- First gear of a cart's wheel drive, on the motor's shaft.
- Datum: the shaft's shoulder. From there the shaft is 8 mm thick and 25 mm long, with a 3 mm cross hole 21.5 mm from the datum.
- Mates with an 81-tooth spur gear, module 1, 20 degrees, without profile shift. Its teeth lie 1 to 11 mm from the datum, and its axis is 49.5 mm away.
- The motor is pulled out with the pinion on, through a 32 mm bore.
- Torque: 1.04 N m steady, 2.2 N m peak from the motor, 2.5 N m from the brake on the motor's shaft, both ways, at up to 3,400 rpm.
- Runs in grease, in a closed case.
- 40 a year.

The centre distance of 49.5 mm and the 81-tooth wheel leave 18 teeth, just enough to avoid undercut. The tip is 20 mm across and passes the 32 mm bore.

At the brake's 2.5 N m the tooth force is 2.5 / 0.009 = 278 N. Over the wheel's 10 mm face that bends the root with about 90 MPa, so wear decides the material: 16MnCr5, hobbed and case-hardened. The teeth are 12 mm wide and overlap the wheel by 1 mm a side.

An 8 mm shaft has little room for a key, so a 3 mm spring pin drives the pinion. Its hole lies in a plain hub, 14 mm across and 13 mm long, clear of the teeth, and is drilled before hardening. Each of the pin's two sections carries 2.5 / 0.008 = 313 N. The bore is ground after hardening so the teeth run true.

The model, in build123d:

```python
"""Motor pinion. The shaft's shoulder, the datum, lies at z = -18; z counts toward the shaft's tip."""

import math
from build123d import *

FAST_MODULE, FAST_TEETH = 1, (18, 81)
BACKLASH = 0.06
PINION_W, PINION_HUB, PINION_BORE, PINION_PIN, PINION_PIN_W = (-18, -6), (14, 7), 8, 3, 3.5
UP, DOWN, FRONT, REAR, LEFT, RIGHT = (Vector(v) for v in ((0, 0, 1), (0, 0, -1), (-1, 0, 0), (1, 0, 0), (0, -1, 0), (0, 1, 0)))
UPRIGHT = (Align.CENTER, Align.CENTER, Align.MIN)


def at(origin, z=UP, x=None):
    """A place with its own z axis and, if it matters, x axis."""
    z = Vector(z)
    return Plane(origin, x_dir=x or (REAR - z * z.X if abs(z.X) < 0.9 else RIGHT), z_dir=z).location


def polar(radius, angle):
    return radius * math.cos(math.radians(angle)), radius * math.sin(math.radians(angle))


def pegs(d, length, way, *feet, mode=Mode.ADD):
    with Locations(*[at(foot, way) for foot in feet]):
        Cylinder(d / 2, length, align=UPRIGHT, mode=mode)


def holes(d, depth, way, *mouths):
    pegs(d, depth, way, *mouths, mode=Mode.SUBTRACT)


def countersinks(d, head, way, *mouths):
    with Locations(*[at(mouth, way) for mouth in mouths]):
        Cone(head / 2, d / 2, (head - d) / 2, align=UPRIGHT, mode=Mode.SUBTRACT)


def half_section(*corners):
    """Half of a round piece from corners (diameter, z), or (diameter, z, chamfer)."""
    points = [Vector(corner[0] / 2, corner[1]) for corner in corners]
    outline = []
    for k, corner in enumerate(corners):
        neighbours = (points[k - 1], points[(k + 1) % len(points)])
        outline += [points[k] + (n - points[k]).normalized() * corner[2] for n in neighbours] if len(corner) > 2 else [points[k]]
    if sum(a.cross(b).Z for a, b in zip(outline, outline[1:] + outline[:1])) < 0:
        outline.reverse()
    with BuildSketch(Plane.XZ) as section:
        Polygon(*outline, align=None)
    return section.sketch


def gear_outline(module, teeth, shift=0.0):
    """Involute teeth of 20 degrees, one of them on the x axis."""
    pressure = math.radians(20)
    pitch = module * teeth / 2
    base, root, tip = pitch * math.cos(pressure), pitch + module * (shift - 1.25), pitch + module * (shift + 1)

    def half_tooth(radius):
        roll = math.acos(min(base / radius, 1))
        thick = (module * (math.pi / 2 + 2 * shift * math.tan(pressure)) - BACKLASH) / (2 * pitch)
        return math.degrees(thick + math.tan(pressure) - pressure - math.tan(roll) + roll)

    radii = [max(base, root) + (tip - max(base, root)) * (k / 4) ** 1.5 for k in range(5)]
    edges = []
    for k in range(teeth):
        middle = 360 * k / teeth
        for way in (-1, 1):
            flank = [Vector(polar(r, middle + way * half_tooth(r))) for r in radii]
            edges.append(Edge.make_spline(flank))
            if root < base:
                edges.append(Edge.make_line(polar(root, middle + way * half_tooth(base)), flank[0]))
        edges.append(Edge.make_circle(tip, start_angle=middle - half_tooth(tip), end_angle=middle + half_tooth(tip)))
        edges.append(Edge.make_circle(root, start_angle=middle + half_tooth(root), end_angle=middle + 360 / teeth - half_tooth(root)))
    return Face(Wire(edges))


with BuildPart() as pinion:
    extrude(Pos(0, 0, PINION_W[0]) * gear_outline(FAST_MODULE, FAST_TEETH[0]), PINION_W[1] - PINION_W[0], UP)
    revolve(half_section((0, PINION_W[1]), (PINION_HUB[0], PINION_W[1]), (*PINION_HUB, 0.5), (0, PINION_HUB[1])), Axis.Z)
    holes(PINION_BORE, PINION_HUB[1] - PINION_W[0], UP, (0, 0, PINION_W[0]))
    countersinks(PINION_BORE, PINION_BORE + 1, UP, (0, 0, PINION_W[0]))
    holes(PINION_PIN, PINION_HUB[0], RIGHT, (0, -PINION_HUB[0] / 2, PINION_PIN_W))

result = pinion.part
```
